An operator reads and taps a 1.2 kg touch screen, 224 mm wide and 164 mm high, beside the cabinet of a tracked robot, and this bracket holds it there, outdoors and under vibration; 12 a year. Taking the lower of two 6.6 mm holes in the cabinet's side wall, for M6 screws with lock nuts inside, as datum, the other is 50 mm above it, and the screen's centre is 187.5 mm out from the wall and 143 mm up. The screen's back lies in a plane square to the wall, 40 mm nearer the operator than the holes, with a VESA 75 pattern of M4 threads. A hand may push on the screen with 100 N.

The wall and the screen's back are square to each other, so one sheet with one bend joins them. I take 4 mm S235, laser-cut, bent and then painted against rust.

The foot on the wall is 90 mm high and 65 mm deep, with two 6.6 mm holes. The other leg reaches out and up to the screen. I cut away its upper inner corner and slope off the lower outer corner. What remains is an arm that rises to a pad 110 mm wide with four 4.5 mm holes on a 75 mm square.

The worst push is 100 N at the screen's far upper corner. It acts 228 mm beyond the neck between the two cuts, which is 62 mm wide, so 22.8 N·m on a section modulus of 62 × 4² / 6 = 165 mm³ gives about 138 MPa, against a yield strength of 235 MPa. A neck of 28 mm would carry the 100 N at the screen's centre, but at this corner it would yield at about 77 N. At the bend the arm is 90 mm high; the lever of 291 mm gives about 121 MPa there, and about 141 MPa with the twist. Beside the foot's two holes 77 mm of sheet are left, and 29.8 N·m on 205 mm³ gives about 145 MPa. So the 100 N is met at the corner too. The upper cut's inner corner, at the neck, has a 10 mm radius, because vibration may start a crack at a sharp one.

CAD program (CadQuery, mm):

```python
"""Screen bracket."""

import cadquery as cq

CLEAR = {3: 3.4, 4: 4.5, 5: 5.5, 6: 6.6, 8: 9, 10: 11, 12: 13.5, 16: 17.5, 20: 22}  # ISO 273 medium

CAB = 725
CAB_HALF = CAB / 2
SCREEN_BOLTS, SCREEN_X, SCREEN_Y, SCREEN_Z = [(295, 812), (295, 862)], 550, 335, 955
SCREEN_HOLES = (75, 75, 2, 2)  # VESA 75


def make_screen_bracket():
    """x points out from the wall, y to the operator and z up; the lower hole in the wall's outer face is at (362.5, 295, 812)."""
    bracket = (
        cq.Workplane("XY", origin=(0, 0, 792))
        .moveTo(SCREEN_X + 55, SCREEN_Y)
        .lineTo(CAB_HALF + 8, SCREEN_Y)
        .tangentArcPoint((CAB_HALF, SCREEN_Y - 8), relative=False)
        .lineTo(CAB_HALF, SCREEN_Y - 65)
        .lineTo(CAB_HALF + 4, SCREEN_Y - 65)
        .lineTo(CAB_HALF + 4, SCREEN_Y - 8)
        .tangentArcPoint((CAB_HALF + 8, SCREEN_Y - 4), relative=False)
        .lineTo(SCREEN_X + 55, SCREEN_Y - 4)
        .close()
        .extrude(SCREEN_Z + 52 - 792)
    )
    # Only the corner at the neck rounds the sheet; the cut's other corners lie outside it
    corner = (
        cq.Workplane("XZ", origin=(0, SCREEN_Y + 1, 0))
        .moveTo(CAB_HALF - 11, 882)
        .rect(SCREEN_X - 55 - (CAB_HALF - 11), SCREEN_Z + 63 - 882, centered=False)
        .extrude(71)
        .edges("|Y")
        .fillet(10)
    )
    slope = (
        cq.Workplane("XZ", origin=(0, SCREEN_Y + 1, 0))
        .polyline([(CAB_HALF + 103, 791), (SCREEN_X + 56, 791), (SCREEN_X + 56, 888)])
        .close()
        .extrude(71)
    )
    bolt_holes = (
        cq.Workplane("YZ", origin=(CAB_HALF, 0, 0))
        .pushPoints(SCREEN_BOLTS)
        .circle(CLEAR[6] / 2)
        .extrude(4)
    )
    screen_holes = (
        cq.Workplane("XZ", origin=(SCREEN_X, SCREEN_Y, SCREEN_Z))
        .rarray(*SCREEN_HOLES)
        .circle(CLEAR[4] / 2)
        .extrude(4)
    )
    return (
        bracket
        .cut(corner)
        .cut(slope)  # leaves a neck 62 wide
        .cut(bolt_holes)
        .cut(screen_holes)
    )


result = make_screen_bracket()
```
